In the tail of a crawler's hull, three leads (4, 2.5 and 2 mm) come in through the end wall and go up to the lid, the 2 mm earth by way of a stud on the pad below. Spare length for lifting the lid 80 mm must stay out of the gears.

Origin: rear axle line on the centre plane; x to the rear, y to the right.
- End wall x = 24.5, side walls y = ±36, corner radius 11, floor z = −24.5.
- Leads enter at z = 1 to 5, within 4.5 mm of y = 0.
- Bevel gear: radius 23, y = 7.4 to 26.6. Chains: beyond y = ±23.9, radius 17.8. Left axle: radius 6, from y = −11; its key turns at radius 7.8, from y = −13 outward.
- Motor bracket: rear face x = −25, flat top z = 31.
- The lid's rim closes at z = 30 over the outer 2 mm at the sides and 6.5 mm at the end.
- Earth pad on the end wall: y = −19 to −9, up to z = −10, with 5.5 mm fillets.
- Dry gas. 200 a year.

The leads need a way up and a place to lie, so the part is a shallow tray on top of a duct. Sintered PA12 gives both in one thin-walled piece without a tool, and it insulates.

The tray covers the hull's full width at z = 25, 2 mm above the gear, with walls and floor 1.5 mm thick. The duct is open towards the end wall, so the guard can be lowered over leads that are already in place. Its right side stands at y = 6, which leaves 1.4 mm to the gear. Its front is 3 mm behind the left axle, and 1.2 mm behind the circle in which that axle's key turns. The duct's left wall is cut away at the bottom, where the earth pad's fillet would foul it.

A ledge 30 mm wide rests on the motor bracket and carries the front edge. The walls stop 0.2 mm under the lid's rim, so bracket, hull and lid hold the guard without screws.

The part in FreeCAD (millimetres):

```python
"""Gear guard. A tray over the rear gears and chains for the coils of the tether's leads, on a duct that brings them up the rear wall. Bracket, hull and lid shut it in. Here x runs from the middle between the axles, so the rear axle is at x = 162."""

import FreeCAD as App
import Part
from FreeCAD import Vector

HULL_TOP = 30
TUB_HALF_X = 186.5
TUB_HALF_Y = 36
TUB_R = 11
TUB_FLOOR = -24.5
HULL_EARTH = (181, -14, -10)
BAY_R = 5.5
MOTOR_FACE = 118
BRACKET_THICK = 19
BRACKET_TOP = 31
GUIDE_WALL = 1.5
GUIDE_PLAY = 0.2
GUARD_Z, GUARD_LEDGE, DUCT_FRONT, DUCT_Y = 25, (5, 30), 171, (-21.5, 6)


def wide(span):
    return abs(span[1] - span[0])


front, rear = MOTOR_FACE + BRACKET_THICK + GUIDE_PLAY, TUB_HALF_X - GUIDE_PLAY


def tray_block(inset):
    """The tray's block with round rear corners, its sides and floor moved in by inset."""
    half_y = TUB_HALF_Y - GUIDE_PLAY - inset
    block = Part.makeBox(
        rear - front - 2 * inset, 2 * half_y, HULL_TOP - GUIDE_PLAY - GUARD_Z,
        Vector(front + inset, -half_y, GUARD_Z + inset))
    corners = [e for e in block.Edges
               if e.CenterOfMass.x > rear - inset - 0.01 and e.BoundBox.ZLength > 1]
    return block.makeFillet(TUB_R - inset, corners)


guard = tray_block(0).cut(tray_block(GUIDE_WALL))

# a ledge that lies on the bracket
ledge_wall = Part.makeBox(
    GUIDE_WALL, GUARD_LEDGE[1], BRACKET_TOP - GUARD_Z,
    Vector(front, -GUARD_LEDGE[1] / 2, GUARD_Z))
ledge = Part.makeBox(
    GUARD_LEDGE[0] + GUIDE_WALL, GUARD_LEDGE[1], GUIDE_WALL,
    Vector(front - GUARD_LEDGE[0], -GUARD_LEDGE[1] / 2, BRACKET_TOP))

duct = Part.makeBox(
    rear - DUCT_FRONT, wide(DUCT_Y), GUARD_Z - TUB_FLOOR,
    Vector(DUCT_FRONT, DUCT_Y[0], TUB_FLOOR))
guard = guard.multiFuse([ledge_wall, ledge, duct]).removeSplitter()

channel = Part.makeBox(
    rear - DUCT_FRONT, wide(DUCT_Y) - 2 * GUIDE_WALL, HULL_TOP - TUB_FLOOR,
    Vector(DUCT_FRONT + GUIDE_WALL, DUCT_Y[0] + GUIDE_WALL, TUB_FLOOR))
guard = guard.cut(channel)

# clears the earth pad's fillet
notch = Part.makeBox(
    BAY_R, 2 * GUIDE_WALL, HULL_EARTH[2] + 1 - TUB_FLOOR,
    Vector(rear - BAY_R, DUCT_Y[0] - GUIDE_WALL, TUB_FLOOR))
guard = guard.cut(notch).removeSplitter()

result = guard
Part.show(result)
```
